I need the piece that locks a drone's folding arm, spread or folded, and that a pilot works with bare fingers in the field.

An M3 bolt with a nylon locking patch on its thread, fixed in the arm, points down through a 2 mm plate and stands 8 mm out of its underside. It travels along a 3.2 mm slot that has a round 6.6 mm opening at each end. In either opening your piece must hold the bolt against 480 N sideways, and it must let go within a few turns without leaving the bolt. The battery and its strap stay at least 10 mm from the bolt's axis, and a rail runs 20 mm below the plate.

It lives outdoors. There are four on each drone, 20,000 a year.

Friction from finger tightening can't be trusted with 480 N, so the nut locks by shape. A 6.4 mm spigot, 1.8 mm high, enters the 6.6 mm opening and stays inside the 2 mm plate. A 10 mm shoulder bears on the plate round it. Five turns of the 0.5 mm pitch lower the nut 2.5 mm and free it. The spigot can't stop the nut from unscrewing as the drone shakes; the drag of the bolt's nylon patch does. The patch wears with use, so a drone whose nut spins freely on the bolt must not fly.

The head is 12 mm across and knurled over 4.5 mm, for bare fingers. Below the plate the nut takes up 6.5 mm of the bolt's 8, so the M3 thread is engaged over its full 8.3 mm.

Aluminium 6061-T6 turns quickly from bar, and black anodising protects it outdoors. Across the spigot, 480 N on 25 mm² is 19 MPa in shear. A 0.4 mm chamfer on its rim helps it find the seat.

The model, in build123d:

```python
"""Clamp nut. Origin on the shoulder that clamps the lower plate; the spigot enters a seat at either end of the plate's slot and locks the arm. The head is knurled."""

from build123d import *

LOCK_SEAT_D = 6.6
SPIGOT_D, SPIGOT_H, SHOULDER_D, SHOULDER_H, KNURL_D, KNURL_H, NUT_CHAMFER = LOCK_SEAT_D - 0.2, 1.8, 10, 2, 12, 4.5, 0.4  # the clamp nut
CLAMP_NUT_H = SHOULDER_H + KNURL_H

with BuildPart() as nut:
    with BuildSketch(Plane.XZ) as section:
        Polygon((3 / 2, SPIGOT_H), (SPIGOT_D / 2, SPIGOT_H), (SPIGOT_D / 2, 0), (SHOULDER_D / 2, 0), (SHOULDER_D / 2, -SHOULDER_H), (KNURL_D / 2, -SHOULDER_H), (KNURL_D / 2, -CLAMP_NUT_H), (3 / 2, -CLAMP_NUT_H), align=None)
        chamfer([*section.vertices().group_by(Axis.X)[-1], section.vertices().group_by(Axis.Y)[-1].sort_by(Axis.X)[-1]], NUT_CHAMFER)
    revolve(axis=Axis.Z)

result = nut.part
```
